Inside a wheel drive, one shaft carries everything that turns at motor speed: 3,225 rpm, with up to 2.7 N m either way and frequent reversals.

Positions run along the shaft from the inner face of the first bearing:
- encoder ring, 5 mm bore, glued: −25 to −19
- brake disc: −8 to −3.5
- bearing 6001 (12 × 28 × 8): 0 to 8
- motor rotor, 20 mm bore, pressed on: 12 to 36
- bearing 6901 (12 × 24 × 6): 38.5 to 44.5
- sun gear: 46 to 65

Brake disc and sun gear both have a 10 mm bore with one flat, 4.22 mm from the centre. The encoder's case leaves room only as far as −25.5, and the planet carrier begins just past 65. The encoder ring, brake disc, first bearing and rotor go on from the encoder's end, the rest from the other. 100,000 a year are needed.

The two directions of assembly set the shape: a 24 mm collar beyond the rotor, with diameters that step down from it both ways. The rotor stops against the collar, and each bearing has a small shoulder of its own.

It is turned from 42CrMo4 bar, and the seats are ground afterwards: 20.04 mm for the rotor's press fit, 12.01 mm for both bearings. The encoder's seat is 4.96 mm, to leave room for glue.

Two milled flats, 4.2 mm from the centre, drive the brake disc and the sun gear, so these can slide on without keys. They are the weakest places in torsion. Taking only the 8.4 mm circle that fits inside, 2.7 N m gives 16 × 2,700/(π × 8.4³) = 23 MPa, which is low even for constant reversals.

The shaft is 88 mm long and ends 2 mm inside the sun gear, clear of the planet carrier.

The part in FreeCAD (millimetres):

```python
"""Rotor shaft. z runs along it toward the sun gear; the first bearing's inner face, from which positions are given, is at z = 186."""

import FreeCAD as App
import Part
from FreeCAD import Vector

STATOR_X = (198, 222)
GEARSET_X = (232, 270)
SHIELD_X = 184
ROTOR_BEARING_X = 186
SUN_BEARING_X = 224.5
ENCODER_MAGNET_X = (161, 167)


def section(profile):
    """The half section (radius, z) of a round piece."""
    points = [Vector(r, 0, z) for r, z in profile]
    return Part.Face(Part.makePolygon(points + points[:1]))


def stepped(steps, lead=0.5):
    """The outline (radius, z) of a shaft from its (diameter, from, to), with a chamfer on each outer corner."""
    points = []
    for k, (d, z0, z1) in enumerate(steps):
        r = d / 2
        points += [(r - lead, z0), (r, z0 + lead)] if k == 0 or steps[k - 1][0] < d else [(r, z0)]
        points += [(r, z1 - lead), (r - lead, z1)] if k == len(steps) - 1 or steps[k + 1][0] < d else [(r, z1)]
    return [(0, steps[0][1]), *points, (0, steps[-1][2])]


ROTOR_SHAFT = [(4.96, *ENCODER_MAGNET_X), (10, ENCODER_MAGNET_X[1], ROTOR_BEARING_X), (12.01, ROTOR_BEARING_X, ROTOR_BEARING_X + 8), (16, ROTOR_BEARING_X + 8, 197), (20.04, 197, STATOR_X[1]),
               (24, STATOR_X[1], SUN_BEARING_X - 1), (15, SUN_BEARING_X - 1, SUN_BEARING_X), (12.01, SUN_BEARING_X, SUN_BEARING_X + 6), (10, SUN_BEARING_X + 6, 249)]
ROTOR_FLATS, ROTOR_FLAT_R = [(ENCODER_MAGNET_X[1], SHIELD_X - 1), (GEARSET_X[0] - 1, 249)], 4.2

part = section(stepped(ROTOR_SHAFT)).revolve(Vector(0, 0, 0), Vector(0, 0, 1), 360)
for z0, z1 in ROTOR_FLATS:
    part = part.cut(Part.makeBox(8 - ROTOR_FLAT_R, 16, z1 - z0, Vector(ROTOR_FLAT_R, -8, z0)))

result = part
Part.show(result)
```
